- The part that touches what a three-finger gripper picks up.
- Datum: its middle pin. A second, parallel pin, the end pin, is at x = 23.5; both are 8 mm.
- Middle pin: the inner link's fork, 16 mm wide with a 5.6 mm gap, cheeks of 9.5 mm radius and a floor 12 mm from the pin. Turns freely.
- End pin: the outer link's fork, with a 5.2 mm slot that clamps this part to give 0.17 N m of drag. The slot's floor is 13 mm from the pin.
- Across that slot lies a land, its edge 9.9 mm from the pin and its underside 1 mm outside the link's centre line. The part must stop against it at 82° between the outer link and the line of the pins.
- The gripping end must reach 50 to 65 mm beyond the middle pin, so that three of them meet.
- Loads: 3.5 N at the tip in a hard squeeze, and 50 N when the open tip is pushed toward the arm; up to 233 N, estimated, on the stop.
- Food and damp hands; 60 a year.

Two forks to enter and an object to hold give a thin blade that grows into a pad. The blade is 5 mm thick with a 9.5 mm radius at each pin. Past the inner link's fork it flares to a pad about 23 mm wide, which tapers to 11 mm at its end, 57 mm beyond the middle pin. The narrow end lets three tips meet.

A tooth on the end eye meets the outer link's land at 82° and turns the finger into one rigid lever. It is 4 mm thick, so it doesn't rub in the slot, and 5.6 mm high at the land's edge: 233 / (4 × 5.6) = 10 MPa in shear.

The part is printed in PLA on its back, which keeps supports off the gripping face and the friction faces. The end eye is then skimmed so that layer ridges don't disturb the drag, and both pivots are drilled to 8.4 mm.

The model, in build123d:

```python
"""Fingertip. The origin is in the middle hole; the end hole lies along +x."""

import math
from build123d import *

TIP_LEVER = 23.5
CURL_STOP = 82  # between outer link and fingertip lever: the knuckle's tooth lands, and the finger is one rigid lever, whatever its drag
PIVOT_HOLE = 8.4  # in every tongue, drilled to size after printing
TONGUE = 5
LEAD_IN = 0.5
EYE_R = 9.5
LAND_Z = 1
TOOTH = [(8, LAND_Z, 0), (12.2, LAND_Z, 0), (11.6, -3.8, 0), (6, -6.5, 0)]  # on the fingertip's end eye, as it lies under the land
HEEL_W = 4
PADDLE_W = 25
BLADE_ROOT, BLADE_WAIST = [(-13, 17.5, 0), (-13, 10, 0)], -6
PAD_SIDE = [(2.5, 11.2, 0), (2.5, 14, 0), (-13, 17.9, 12), (-22, 17.2, 30), (-59, 10.1, 0), (-59, 2.8, 0)]
PAD_END, PAD_EDGE = (-57, 3.1), 1.2
PAD_NECK = [(2, TONGUE / 2 - 0.1, 0), (-11, 5, 3)]  # the blade flares into the pad, over the inner link's fork
PAD_PLAN = [*PAD_NECK, (-11, 11, 2.5), (-22, 11.5, 30), (PAD_END[0], 5.5, 4)]


def polar(a, r, angle):
    return a[0] + r * math.cos(math.radians(angle)), a[1] + r * math.sin(math.radians(angle))


def rounded(corners):
    """A face through corners (u, v, radius)."""
    with BuildSketch() as outline:
        with BuildLine():
            Polyline(*[corner[:2] for corner in corners], close=True)
        make_face()
        for u, v, radius in corners:
            if radius:
                fillet(outline.vertices().sort_by_distance((u, v, 0))[0], radius)
    return outline.face()


def both_sides(half):
    """Corners (x, half width, radius) and their mirror image about the x axis."""
    return half + [(x, -y, r) for x, y, r in reversed(half)]


def rim(faces):
    """The edges round a patch of faces."""
    return [e for f in faces for e in f.edges() if sum(e.is_same(o) for g in faces for o in g.edges()) == 1]


def pivot_bore(x, z, width, d=PIVOT_HOLE):
    """A hole along y through a wall of that width, with a lead-in at each mouth."""
    r, half = d / 2, width / 2
    with BuildPart() as bore:
        with BuildSketch():
            add(rounded(both_sides([(0, half + 1, 0), (r + LEAD_IN + 1, half + 1, 0), (r, half - LEAD_IN, 0)])))
        revolve(axis=Axis.Y)
    return Pos(x, 0, z) * bore.part


middle, end = (0, 0), (TIP_LEVER, 0)
with BuildPart() as pad:
    with BuildSketch(Plane.XZ):
        add(rounded(PAD_SIDE))
    extrude(amount=PADDLE_W, both=True)
    with BuildSketch():
        add(rounded(both_sides(PAD_PLAN)))
    extrude(amount=PADDLE_W, mode=Mode.INTERSECT)
    sides = [f for f in pad.faces() if abs(f.normal_at().Z) < 0.1]
    fillet(rim(sides), PAD_EDGE)

with BuildPart() as tip:
    with BuildSketch(Plane.XZ):
        add(rounded([(*polar(end, EYE_R, 76), 0), *BLADE_ROOT, (*polar(middle, EYE_R, 200), 0),
                     (*polar(middle, EYE_R, -70), 0), (TIP_LEVER / 2, BLADE_WAIST, 12), (*polar(end, EYE_R, -110), 0)]))
        with Locations(middle, end):
            Circle(EYE_R)
    extrude(amount=TONGUE / 2, both=True)
    # The tooth lies flat under the outer link's land at the fullest curl
    with BuildSketch(Plane.XZ):
        with Locations(Pos(*end) * Rot(0, 0, 180 + CURL_STOP)):
            add(rounded(TOOTH))
    extrude(amount=HEEL_W / 2, both=True)
    add(pad.part)
    add([pivot_bore(*middle, TONGUE), pivot_bore(*end, TONGUE)], mode=Mode.SUBTRACT)

result = tip.part
```
